The rod of a caulking gun needs a foot that pushes the cartridge's piston. The piston runs in a 46 mm bore, and the foot has to follow it inside without catching on the cartridge's rear edge.

The rod is a 6 mm hexagon. It ends in a flat shoulder about 6 mm across and a 4 mm spigot, which can be peened to a head 5.5 mm wide and 1.5 mm high. That head must not touch the piston. Thrust is 500 N in normal use and 1,200 N at worst.

With the rod drawn back, the shoulder lies level with the body's front face, 230 mm from the floor of the front cup. A cartridge 217 mm long must still swing in between, so keep the part under 5 mm deep. Sheds and vans are damp. Quantity: 200,000 a year, at a few cents each.

A dished sheet disc does this in one pressing: 2 mm S355, blanked, formed and pierced, then zinc plated.

It is 42 mm across, which leaves 2 mm all round in the bore. The rim is turned back with a 4 mm outside radius, so it slides past the cartridge's edge going in.

The middle rises to the rear as a shallow cone, from a 24 mm foot to an 8 mm hub. This sinks the hub's front 2.5 mm behind the pushing face. The rod's 1.5 mm head therefore stays 1 mm clear of the piston, which is pressed by the flat ring outside the cone. The cone also carries the thrust outward more stiffly than a flat sheet would.

The hole is 4.2 mm for the 4 mm spigot, and the flat around it seats the shoulder. The whole disc is 4.5 mm deep, which leaves 225.5 mm for the cartridge.

At 1,200 N the hole's edge is estimated to pass yield slightly, at the surface only. That is to be tested.

CAD program (OpenSCAD, mm):

```openscad
// Push disc.

$fn = 96;

TIP_D = 4;
DISC_D = 42;  // enters the cartridge's 46 mm bore
DISC_T = 2;
DISC_H = 4.5;
DISC_HOLE = TIP_D + 0.2;
DISC_HUB_D = 8;  // the cone sinks the rod's head and carries the thrust; the rim is turned back as a lead-in
DISC_FOOT_D = 24;
DISC_R = 2;

function xy(p) = [p.x, p.y];
function unit(v) = v / norm(v);

// The arc of radius r that rounds corner p between its neighbours a and b.
function arc(a, p, b, r) =
    let (
        u = unit(a - p),
        v = unit(b - p),
        half = acos(u * v) / 2,
        inward = unit(u + v),
        along = unit(v - u),
        centre = p + inward * r / sin(half),
        sweep = 180 - 2 * half,
        steps = ceil($fn * sweep / 360)
    )
    [for (i = [0:steps])
        let (t = sweep * (i / steps - 0.5))
        centre + r * (along * sin(t) - inward * cos(t))];

// A sketch through [x, y] or [x, y, corner radius].
module rounded(points) {
    n = len(points);
    polygon([for (i = [0:n - 1])
        let (p = points[i])
        each len(p) == 3
            ? arc(xy(points[(i + n - 1) % n]), xy(p), xy(points[(i + 1) % n]), p[2])
            : [p]]);
}

// The push disc's half section, from that radius to a rim of that height, its pushing face on z = 0.
module dish(hole, top) {
    rim = DISC_D / 2;
    foot = DISC_FOOT_D / 2;
    hub = DISC_HUB_D / 2;
    deep = DISC_H - DISC_T;
    shift = DISC_T * tan(atan2(deep, foot - hub) / 2);
    inner = DISC_R;
    outer = DISC_R + DISC_T;
    rounded([
        [rim, 0, outer], [rim, top], [rim - DISC_T, top],
        [rim - DISC_T, DISC_T, inner], [foot + shift, DISC_T, inner],
        [hub + shift, DISC_H, outer], [hole, DISC_H], [hole, deep],
        [hub, deep, inner], [foot, 0, outer]
    ]);
}

module disc() {
    rotate_extrude()
        dish(DISC_HOLE / 2, DISC_H);
}

disc();
```
